After winding, each slot of a motor's stator must be shut so that no wire can reach the rotor or the iron at the slot's mouth. The mouth is 3 mm wide and the stack 110 mm long; behind the mouth lie two lips of the slot's liner, whose faces start 1.5 mm to each side of the slot's centre line, 30.2 mm from the motor's axis, and rise outward at 39 degrees to about 3.1 mm from that line. The piece goes in endways between lips and wires, must give 3 mm of creepage at both ends of the stack, sees up to 130 °C for years and a dip in epoxy varnish, and is needed 36,000 times a year.

The section is the same from end to end, so the wedge is cut from an extruded profile and needs no mould of its own. PEI bears 170 °C for good, which leaves room above 130.

The profile is a shallow trough, 0.5 mm thick. Its middle is flat, and two wings rise at the lips' 39 degrees and lap about 2 mm onto each. The innermost wires lie just behind the wings and let the wedge lift by only about 0.2 mm, so the mouth stays shut without a clip, and the varnish then bonds it. The creases are rounded to 1 mm outside. Its lowest face lies 30.0 mm from the axis, well outside the rotor's space. The length is 110 + 2 x 3 = 116 mm, for the creepage.

CAD program (OpenSCAD, mm):

```openscad
// Slot wedge. Pushed in behind the liner's lips after winding, it shuts the slot's mouth.

$fn = 96;

STATOR_BORE = 57;
STACK_L = 110;
SLOTS = 12;
TOOTH_W = 9;
SLOT_MOUTH = 3;
SHOE_T = 1;
SHOE_ROOT = 31.2;
SLOT_ANGLE = 360 / SLOTS;
LINER_T = 0.5;
LINER_R = 1;
LINER_PLAY = 0.05;
LINER_OUT = 3;  // liners and wedges stand out of both ends of the stack: 3 of creepage
LINER_L = STACK_L + 2 * LINER_OUT;
LINER_FACE = LINER_PLAY + LINER_T;
WING_SHORT = 0.4;
WING_ROOT = 2.7;

function polar(r, angle) = r * [cos(angle), sin(angle)];

// A point of a sketch, turned about the axis.
function turned(point, angle) =
    let (c = cos(angle), s = sin(angle))
    [point.x * c - point.y * s, point.x * s + point.y * c];

function lean(height, angle) = height * tan(angle);

function reversed(points) = [for (i = [len(points) - 1 : -1 : 0]) points[i]];

// The back of the shoe, from tip to root, with the slot's middle on +y.
tip = [SLOT_MOUTH / 2, STATOR_BORE / 2 + SHOE_T];
root = turned([-TOOTH_W / 2, SHOE_ROOT], -SLOT_ANGLE / 2);
along = (root - tip) / norm(root - tip);
SHOE_SLOPE = atan2(along.y, along.x);

// A point on the back of the shoe, set in by inset, and short of the shoe's root by so much.
function shoe_back(inset, short) = root + [-along.y, along.x] * inset - along * short;

// Tip of the wing that lies on the liner's lip, and its rounded crease.
function wedge_side(inset) =
    let (
        r = LINER_FACE + LINER_R - inset,
        crease = shoe_back(inset, WING_ROOT - lean(inset - LINER_FACE, SHOE_SLOPE / 2)),
        centre = crease + [-lean(r, SHOE_SLOPE / 2), r],
        steps = ceil($fn * SHOE_SLOPE / 360)
    )
    concat(
        [shoe_back(inset, WING_SHORT)],
        [for (i = [steps : -1 : 0]) centre + polar(r, -90 + SHOE_SLOPE * i / steps)]
    );

// One face of the wedge, from wing tip to wing tip.
function wedge_face(inset) =
    let (side = wedge_side(inset))
    concat(side, [for (p = reversed(side)) [-p.x, p.y]]);

module wedge_section(inset) {
    polygon(concat(wedge_face(inset), reversed(wedge_face(inset + LINER_T))));
}

linear_extrude(LINER_L)
    wedge_section(LINER_FACE);
```
